Job: drive an elastic track that is slid on sideways, from outside, with this wheel already on its axle. 400 a year, two a robot.

Zero is the outer face of the axle's outer bearing, and positions run outward in mm. The bearing's inner ring is 11.3 across, its outer ring starts at 13.6, and its housing, 19.4 across, ends at 0. The axle is 9.8 with ribs to 10.08 and ends at 8.6; from 1.2 it has a flat, 4 from its axis, with a dimple for an M3 set screw at 4.7. The track's middle is at 11.25. Its band is 1.1 thick with a pitch of 7.63 at mid-thickness. The teeth are 2.8 high, 5.6 across and 2.4 along the track at the base. A disc closes the wheel from 15 outward, with two M3 screws 9.2 apart and, square to them, two 3 mm pegs 9.6 apart, 2 long.

Keep the rim within 25 across. Loads: 0.1 N m, and 50 N on landing.

Ten teeth is the most that fits: eleven at this pitch make a rim of 25.6. Ten give 23.2, and the pull at the track is 0.1 / 0.01215 = 8 N.

The pockets are open at the outer face, so the teeth slide in from the side. They are 3.6 deep for a 2.8 tooth, and about 4.1 wide at the rim, which forgives a stretched track. Their inner ends slope, so the wheel prints outer face down without support, in PETG.

The hub, 12.4 across, stops 0.2 short of the bearing and can touch only its inner ring. The bore is 10, tight on the axle's ribs, with a flat that takes the torque. The set screw's brass insert lies just under the rim, between two pockets.

Two more inserts and two peg holes in the outer face take the disc. The pegs have 0.2 of play a side.

The model, in CadQuery:

```python
"""Sprocket. Its pockets are open outward, so that the track's teeth slide in; z = 0 is its outer face."""

import cadquery as cq

insert_d, insert_len = 4, 4  # brass heat-set insert M3x4
m3_clear = 3.4
slip, lead_in = 0.2, 0.4  # slip: the gap on each side of a printed fit
bearing_bore, inner_shoulder_d = 10, 12.4
thin_w = 4
end_float = 0.2  # along the axis, so that no screw loads the balls
track_x = 54.75
sprocket_r = 11.6
pocket_count = 10
sprocket_x = 44.1
split_x = 58.5
pocket_mouth, pocket_root, pocket_depth = (4, 4.4), (0.8, 2.4), 3.6  # reach past the track's middle, and width
disc_screw_r, peg_r, peg_d, peg_len = 4.6, 4.8, 3, 2
drive_bearings_x = (33.9, 39.5)
drive_boss_x = drive_bearings_x[1] + thin_w
drive_end_x = 52.1
drive_flat = 4
set_screw_x = 48.2
set_insert_r = 11


def turned(*profile):
    """A body of revolution about z, from (diameter, z) corners."""
    points = [(d / 2, z) for d, z in profile]
    return cq.Workplane("XZ").polyline(points).close().revolve(360, (0, 0), (0, 1))


def bore(d, depth):
    """The room of a hole that goes down from z = 0, with its lead-in."""
    return turned((0, 0), (0, -depth), (d, -depth), (d, -lead_in), (d + 2 * lead_in, 0))


def insert_hole(depth):
    """The room of a heat-set insert that goes down from z = 0, and of the screw's tip."""
    return turned((0, 0), (0, -depth), (m3_clear, -depth), (m3_clear, -insert_len), (insert_d, -insert_len), (insert_d, -0.3), (insert_d + 0.6, 0))


rim, back, middle = 2 * sprocket_r, sprocket_x - split_x, track_x - split_x
hub, socket_floor = drive_boss_x + end_float - split_x, drive_end_x - split_x

root_h, mouth_h = pocket_root[0] - middle, pocket_mouth[0] - middle
pocket = (
    cq.Workplane("YZ", origin=(sprocket_r - pocket_depth, 0, 0))
    .moveTo(0, -root_h / 2)
    .rect(pocket_root[1], root_h)
    .workplane(offset=pocket_depth + 0.6)
    .moveTo(0, -mouth_h / 2)
    .rect(pocket_mouth[1], mouth_h)
    .loft()
)

socket = (
    bore(bearing_bore, socket_floor - hub)
    .rotate((0, 0, 0), (1, 0, 0), 180)
    .translate((0, 0, hub))
    .cut(
        cq.Workplane("XY", origin=(0, drive_flat, hub + 1.4))
        .box(bearing_bore, 2, split_x, centered=(True, False, False))
    )
)

sprocket = turned((0, 0), (0, hub), (inner_shoulder_d, hub), (inner_shoulder_d, back), (rim - 1, back), (rim, back + 0.5), (rim, -lead_in), (rim - 2 * lead_in, 0))
for i in range(pocket_count):
    sprocket = sprocket.cut(pocket.rotate((0, 0, 0), (0, 0, 1), i * 360 / pocket_count))
sprocket = sprocket.cut(socket)

# The set screw's insert lies just under the rim, between two pockets, with room for the melt below it
set_screw = cq.Workplane("XZ", origin=(0, set_insert_r, set_screw_x - split_x))
sprocket = (
    sprocket
    .cut(set_screw.circle(insert_d / 2 + 0.5).extrude(-sprocket_r))
    .cut(set_screw.circle(insert_d / 2).extrude(insert_len + 1))
    .cut(set_screw.circle(m3_clear / 2).extrude(set_insert_r))
)

for side in (-1, 1):
    sprocket = sprocket.cut(insert_hole(5.2).translate((side * disc_screw_r, 0, 0)))
    sprocket = sprocket.cut(bore(peg_d + 2 * slip, peg_len + 0.4).translate((0, side * peg_r, 0)))

result = sprocket
```
